- Holds the quick coupler of a drone's washing nozzle and lets it tilt ±30°.
- Datum: where the swivel axis crosses the nozzle's axis; x forward, y up.
- Bearings: two 4 × 9 × 4 ball bearings on the swivel axis, inner faces 13.5 either side of the centre.
- Coupler: a shank 13.56 across and 7 long, entering from the front until its shoulder stops at x = 8. A hose end, 13.4 across at most, joins it from behind.
- Link: its near face lies 9.5 to one side, on an M2.5 shoulder screw 11 mm below the swivel axis. It pushes or pulls with up to 225 N.
- Recoil: 50 N backward along the nozzle.
- Space: a chamber 37 wide and 35 high.
- Water and detergent all the time. 100 a year.

The two trunnions must share one axis, so I turn the piece about the swivel axis, body and both 4 mm seats together. The seats are k5 after anodising, for a light press in the bearings. A 10 µm film adds about 10 µm to their diameter, so I turn them that much smaller.

The body is a disc, 28 mm in diameter and 19 thick. A 13.6 mm cross bore takes the coupler's shank from the front and lets the hose end in from behind, with 2.7 mm of wall left at the sides. The front is milled flat at x = 8 as the coupler's stop, the back at −6. An M4 set screw from above holds the shank.

The link's thread is in the disc's side face, 11 mm below the axis and clear of the bore. At worst the bearing on that side takes about 215 N. The trunnion steps up to 5.4 mm before it meets the body, where it sees some 85 MPa, well within 6061-T6. Anodising protects it from near-neutral detergent, about pH 5 to 8. Alkaline and acid cleaners dissolve the film, so they must not be run through this nozzle.

CAD program (build123d, mm):

```python
"""Nozzle carrier."""

from build123d import *

CRANK = 11
LINK_Z = 9.5
CARRIER_FRONT = 8
CARRIER_BACK = 6
TRUNNION_Z = 13.5
SHANK_D = 13.6
PITCH = {2.5: 0.45, 3: 0.5, 4: 0.7, 5: 0.8, 6: 1}
X, Y, Z = Vector(1, 0, 0), Vector(0, 1, 0), Vector(0, 0, 1)
UP = (Align.CENTER, Align.CENTER, Align.MIN)
SUB = Mode.SUBTRACT


def facing(at, out):
    return Plane(Vector(at), z_dir=Vector(out)).location


def outline(plane, points, radius=0):
    with BuildSketch(plane) as sketch:
        Polygon(*points, align=None)
        if radius:
            fillet(sketch.vertices(), radius)
    return sketch.sketch


def spin(profile):
    """Revolves a half section (radius, z) about z."""
    revolve(outline(Plane.XZ, profile), axis=Axis.Z)


def block(xs, ys, zs, mode=Mode.ADD, frame=Location()):
    with Locations(frame * Pos(sum(xs) / 2, sum(ys) / 2, sum(zs) / 2)):
        Box(*(abs(b - a) for a, b in (xs, ys, zs)), mode=mode)


def rod(at, along, d, start, end, mode=Mode.ADD):
    with Locations(facing(at, along) * Pos(0, 0, start)):
        Cylinder(d / 2, end - start, align=UP, mode=mode)


def drilled(at, along, d, depth, **more):
    return dict(at=tuple(Vector(at)), along=tuple(Vector(along).normalized()), d=d, depth=depth, **more)


def tapped(at, along, size, depth):
    return drilled(at, along, round(size - PITCH[size], 2), depth + 3 * PITCH[size], tap=size, tap_depth=depth)


def cut(holes):
    """Holes as the drill leaves them: point, thread or reamed size, and countersink."""
    for h in holes:
        r, deep = h["d"] / 2, h["depth"]
        wide, long = h.get("tap", h.get("ream", h["d"])) / 2, h.get("tap_depth", deep - 0.5 * ("ream" in h))
        sunk = h.get("countersink", 0) / 2
        mouth = [(sunk + 0.6, -1.5), (sunk + 0.6, -0.6), (wide, sunk - wide)] if sunk else [(wide, -1.5)]
        steps = [(wide, long), (r, long)] if wide > r else []
        with BuildPart() as tool:
            spin([(0, -1.5), *mouth, *steps, (r, deep), (0, deep + 0.6 * r)])
        add(facing(h["at"], h["along"]) * tool.part, mode=SUB)


CARRIER_D, TRUNNION_R, SET_SCREW_X = 28, 2.003, 4  # the bearings' seats are 4 k5
CARRIER_HALF = [(CARRIER_D / 2, LINK_Z), (2.7, LINK_Z), (2.7, TRUNNION_Z), (TRUNNION_R, TRUNNION_Z), (TRUNNION_R, TRUNNION_Z + 3.5), (1.7, TRUNNION_Z + 3.8), (0, TRUNNION_Z + 3.8)]
CARRIER_PROFILE = [*[(r, -z) for r, z in CARRIER_HALF[::-1]], *CARRIER_HALF]
CARRIER_HOLES = [tapped((0, -CRANK, LINK_Z), -Z, 2.5, 5), tapped((SET_SCREW_X, CARRIER_D / 2, 0), -Y, 4, 10)]

with BuildPart() as carrier:
    spin(CARRIER_PROFILE)
    block((CARRIER_FRONT, 20), (-20, 20), (-20, 20), SUB)
    block((-20, -CARRIER_BACK), (-20, 20), (-20, 20), SUB)
    rod((0, 0, 0), X, SHANK_D, -CARRIER_D, CARRIER_D, SUB)
    cut(CARRIER_HOLES)

result = carrier.part
```
